Between a drone's motor and the printed nylon tray at the end of its arm we need a mounting piece. Measure from the motor's axis, x outward along the arm.

- Motor foot: 36 mm across, four M3 threads 6 mm deep on a 25 mm circle, at 45 degrees to the arm. Its screws come from below and are M3 x 8.
- The shaft and its 7 mm clip stand 2 mm below the foot, and need an 11 mm opening.
- Tray: M3 threads at x -29, y ±15 and x 31, y ±12. Its rim is 48 mm wide, and narrows inboard of x -24 and beyond x 23.
- Three 2.5 mm motor leads rise side by side at x -20.5.
- There is room from x -40 to 47.

The motor pulls up with 30 N, turns with 0.7 N m and runs warm. Outdoor use. Six go on each aircraft, so 120 a year.

A flat plate does the job, and every feature goes straight through it, so I rout it from sheet. Phenolic laminate is stiff, insulates the leads, and keeps the warm motor foot off the nylon.

It is 3 mm thick. The M3 x 8 screws then reach 5 mm into the 6 mm foot without bottoming. Taken as a strip over the 60 mm between tray screws, 30 N makes 450 N mm. At the shaft opening 37 mm of width remains, so the stress is about 8 N/mm2.

The outline follows the tray's rim, 79 mm long and 48 mm wide, with 4 mm corners. The leads pass through a slot of 14 x 6 mm, which leaves room round the 8 mm that they take up side by side.

CAD program (CadQuery, mm):

```python
"""Motor plate."""

import cadquery as cq

M3_CLEAR = 3.4
MOTOR_R = 480
TRAY_X = 440
MOUNT_TIP = 527
CLAMP_W = 27
TRAY_W = 48
TRAY_SHOULDER, TRAY_NOSE, NOSE_W = 454, 503, 22
MOTOR_PLATE_T = 3
PLATE_SCREWS = [(451, -15), (451, 15), (511, -12), (511, 12)]
PHASE_X, PHASE_SLOT = 459.5, (6, 14)  # the phase leads rise through the plate
FOOT_PCD = 25
SHAFT_OPENING = 11


def from_motor(points):
    return [(x - MOTOR_R, y) for x, y in points]


def tray_outline():
    half = [(TRAY_X, CLAMP_W / 2 + 2), (TRAY_SHOULDER - 6, TRAY_W / 2 - 4), (TRAY_SHOULDER + 2, TRAY_W / 2), (TRAY_NOSE, TRAY_W / 2), (MOUNT_TIP - 4, NOSE_W / 2), (MOUNT_TIP, NOSE_W / 2 - 6)]
    points = from_motor([(x, -y) for x, y in half] + half[::-1])
    return cq.Sketch().polygon(points + points[:1])


length = MOUNT_TIP - TRAY_X - 8
outline = (
    tray_outline()
    .push([(TRAY_X + 1 - MOTOR_R + length / 2, 0)])
    .rect(length, 2 * TRAY_W, mode="i")
    .reset()
    .vertices()
    .fillet(4)
    .reset()
)

plate = (
    cq.Workplane("XY")
    .placeSketch(outline)
    .extrude(MOTOR_PLATE_T)
    .faces(">Z")
    .workplane(origin=(0, 0, MOTOR_PLATE_T))
    .hole(SHAFT_OPENING)
    .polarArray(FOOT_PCD / 2, 45, 360, 4)
    .hole(M3_CLEAR)
    .pushPoints(from_motor(PLATE_SCREWS))
    .hole(M3_CLEAR)
    .pushPoints([(PHASE_X - MOTOR_R, 0)])
    .slot2D(PHASE_SLOT[1], PHASE_SLOT[0], 90)
    .cutThruAll()
)

result = plate
```
